- A tunnelling shield's erector ring is kept from tilting by follower blocks. This part holds one block, standing inward from a drum of 1,660 mm bore radius.
- Block: 80 mm wide, seated on the front face. Two M20 bolts on the centreline, at radii 1,528 and 1,578, enter from the front and reach 30 mm into this part.
- The rear face is in view and should show no bolts.
- The ring, of radius 1,430, is pushed past lengthwise during assembly.
- Load: 51 kN along the tunnel's axis, either way, acting at radius 1,417.
- Quantity: 16 a year.

The load bends this bracket across its thickness, so thickness and root width matter. I flame-cut it from 50 mm S355 and weld it to the drum. It widens from 136 mm at the tip to 170 and then about 280 at the root, as the moment grows.

The tip stops at radius 1,433, which lets the ring pass with 3 mm to spare. The M20 threads are blind, 34 mm deep, so the 30 mm of bolt fits and the rear face stays closed.

There is also a 30 mm through hole at radius 1,610, and that is the weakest section: 51 kN × 193 mm = 9.8 kN m on 211 × 50² / 6, or 112 MPa. That is a third of the steel's yield, so it needs no gusset.

The model, in build123d:

```python
"""Side bracket."""

from build123d import *

GAP = 0.1  # fit-up gap of a curved seam; the fitter grinds flame-cut edges to it
POINT = 0.6
DRUM_R = 1660
SIDE_T = 50
SIDE_IN = 1433
SIDE_HOLE = (1610, 30)
SIDE_OUTLINE = [(SIDE_IN, 68), (1520, 85), (DRUM_R, 140)]  # radius, half width
BLOCK_BOLT_R = (1528, 1578)
BLOCK_TAP = 34


def mirrored(half):
    return half + [(x, -y) for x, y in reversed(half)]


def sector(inner, outer, angle):
    with BuildSketch() as face:
        with BuildLine():
            near, far = (CenterArc((0, 0), r, -angle / 2, angle) for r in (inner, outer))
            Line(near @ 0, far @ 0)
            Line(near @ 1, far @ 1)
        make_face()
    return face.sketch


def against_drum(points):
    """That outline, trimmed to the drum's bore."""
    with BuildSketch() as face:
        Polygon(*points, align=None)
        add(sector(100, DRUM_R - GAP, 90), mode=Mode.INTERSECT)
    return face.sketch


def holes(d, points):
    """Through holes along z in the piece that is being built."""
    with Locations(*points):
        Cylinder(d / 2, 3000, mode=Mode.SUBTRACT)


def turned(profile, axis=Axis.Z, arc=360):
    """A body of revolution from (radius, length) points; an arc lies evenly about x."""
    with BuildPart() as body:
        with BuildSketch(Plane.XY if axis == Axis.X else Plane.XZ.rotated((0, 0, -arc / 2 if arc < 360 else 0))):
            Polygon(*[p[::-1] if axis == Axis.X else p for p in profile], align=None)
        revolve(axis=axis, revolution_arc=arc)
    return body.part


def blind_thread(d, depth, pitch=2.5):
    """A tapped hole down from z = 0, with its deeper core hole and the drill's point."""
    core, floor = (d - pitch) / 2, -depth - 8
    return turned([(0, 0), (d / 2, 0), (d / 2, -depth), (core, -depth), (core, floor), (0, floor - POINT * core)])


def side_stay(half, thickness):
    """It stands in from the drum, and is tapped from the front for a follower block."""
    with BuildPart() as stay:
        extrude(against_drum(mirrored(half)), amount=thickness)
        with Locations(*[(r, 0, thickness) for r in BLOCK_BOLT_R]):
            add(blind_thread(20, BLOCK_TAP), mode=Mode.SUBTRACT)
    return stay.part


with BuildPart() as bracket:
    add(side_stay(SIDE_OUTLINE, SIDE_T))
    holes(SIDE_HOLE[1], [(SIDE_HOLE[0], 0)])

result = bracket.part
```
